The wearer takes off a prosthetic hand by drawing this collar toward the elbow with the other hand. Let out of its parking notch, it returns and keeps six steel balls pressed into the hand's coupling.

All distances run from the rear face of the hand's ring toward the elbow. The collar slides on a cage 39.92 mm in diameter. The 4 mm balls sit at 6.2 mm, flush with the cage when locked, and must be able to move out by 1 mm once the collar is 4.3 mm back. A snap ring, 42.2 mm across, lies from 2.2 to 3.4 mm and stops the collar in front. The spring is 43.6 mm outside, of 1.5 mm wire, and starts at 24 mm. The forearm's end is 48 mm across and begins at 12.2 mm; it should stop the collar after 4.8 mm of travel, with no gap showing at rest. A 2 mm pin through the collar, at 5.6 mm, guides it in a bayonet gate in the cage: a straight pull stops after 1 mm, then the collar is turned by 20°, drawn right back and turned back again, and parks 4.3 mm from its place at rest.

Outside diameter up to 58 mm. Hand and load pull 32 N. 120 a year.

Balls rolling on a soft bore would dent it, and the dents would catch. The collar is therefore turned from 420 stainless and hardened, and the land over the balls is ground to 40 mm.

That land runs from 3.4 to 7.4 mm, less a lead-in, so it covers the balls at rest. In front of it the bore opens to 43.2 mm. This clears the snap ring, and gives the balls room to move out when the collar is 4.3 mm back.

Behind the land a skirt with a 1.5 mm wall hides the spring and slides over the forearm's end with 0.5 mm to spare all round. It reaches to 14.3 mm, so the joint stays covered at rest. The land's rear face carries the spring and meets the forearm after 12.2 − 7.4 = 4.8 mm.

The outside is 52 mm across and 14 mm long, enough for two fingers and a thumb. A shallow groove parts the grip, and one 2 mm cross hole takes the guide pin.

The model, in build123d:

```python
"""Wrist collar. z runs toward the hand from the middle of the hand's 2 mm ring, so the ring's rear face is at z = -1."""

import math
from collections import namedtuple
from build123d import *

CUT = Mode.SUBTRACT
PITCH = {1.6: 0.35, 2: 0.4, 2.5: 0.45, 3: 0.5, 4: 0.7, 5: 0.8, 6: 1}  # ISO 261 coarse threads
Bore = namedtuple("Bore", "at along d depth kind blind sink pitch", defaults=("drill", False, 0, 0))  # kind: drill, flat, ream, bore or tap


def polar(r, angle):
    return r * math.cos(math.radians(angle)), r * math.sin(math.radians(angle))


RING_T = 2
COLLAR_D = 52
COLLAR_L = 14
COLLAR_GROOVE = (COLLAR_D / 2 - 0.4, -11.2, -9.7)  # it parts the grip into two rings: radius, from, to
CAGE_D = 40
GATE_Z = -6.6
GATE_TURN = 20
GATE_PIN = (2, 6)
STOP_RING_Z = -4.4
COLLAR_LAND = 4
GATE_HOLE = Bore((*polar(COLLAR_D / 2, -GATE_TURN / 2), GATE_Z), (*polar(-1, -GATE_TURN / 2), 0), GATE_PIN[0], (COLLAR_D - CAGE_D) / 2 + 0.1)


def facing(at, z_dir, x_dir=None):
    return Plane(origin=Vector(*at), x_dir=x_dir, z_dir=Vector(*z_dir)).location


def outline(*corners):
    """The face inside corners (x, y) or (x, y, fillet radius)."""
    face = Face(Wire.make_polygon([c[:2] for c in corners]))
    for x, y, radius in (c for c in corners if len(c) > 2):
        face = face.fillet_2d(radius, [face.vertices().sort_by_distance((x, y, 0))[0]])
    return face


def turned(profile, mode=Mode.ADD):
    """Revolves a profile of (radius, z) about z."""
    revolve(Plane.XZ * outline(*profile), Axis.Z, mode=mode)


def holes(bores, at=Location()):
    """Cuts holes; a blind thread is drilled three pitches deeper, and a blind drilled hole ends in the drill's point."""
    tools = []
    for b in bores:
        r, end = b.d / 2, b.depth + 0.05 * (not b.blind)
        side = [(b.sink / 2, -0.05), (b.sink / 2, 0), (r, b.sink / 2 - r), (r, end)] if b.sink else [(r, -0.05), (r, end)]
        if b.blind and b.kind == "tap":
            r, end = r - PITCH[b.d] / 2, end + 3 * PITCH[b.d]
            side += [(r, b.depth), (r, end)]
        point = r / math.tan(math.radians(59)) * (b.blind and b.kind in ("drill", "tap"))
        tools.append(at * facing(b.at, b.along) * Solid.revolve(Plane.XZ * outline((0, -0.05), *side, (0, end + point)), 360, Axis.Z))
    add(tools, mode=CUT)


def make_ring(outside, inside, length):
    with BuildPart() as ring:
        with BuildSketch():
            Circle(outside / 2)
            Circle(inside / 2, mode=CUT)
        extrude(amount=length)
    return ring.part


def collar_profile(grinding_stock=0.0):
    r, bore, front, land = COLLAR_D / 2, CAGE_D / 2, -RING_T / 2 - 0.3, STOP_RING_Z - COLLAR_LAND
    rear = front - COLLAR_L
    return [(bore - grinding_stock, land), (r - 1.8, land), (r - 1.5, land - 0.3), (r - 1.5, rear), (r - 0.8, rear), (r, rear + 0.8), (r, front - 4.2), (r - 0.9, front - 3.3), (r - 1.3, front - 3.3), (r - 1.3, front - 0.8), (r - 2.1, front),
            (bore + 1.6, front), (bore + 1.6, STOP_RING_Z), (bore + 0.5, STOP_RING_Z), (bore - grinding_stock, STOP_RING_Z - 0.5 - grinding_stock)]


with BuildPart() as collar:
    turned(collar_profile())
    add(Pos(0, 0, COLLAR_GROOVE[1]) * make_ring(COLLAR_D + 2, 2 * COLLAR_GROOVE[0], COLLAR_GROOVE[2] - COLLAR_GROOVE[1]), mode=CUT)
    holes([GATE_HOLE])

result = collar.part
```
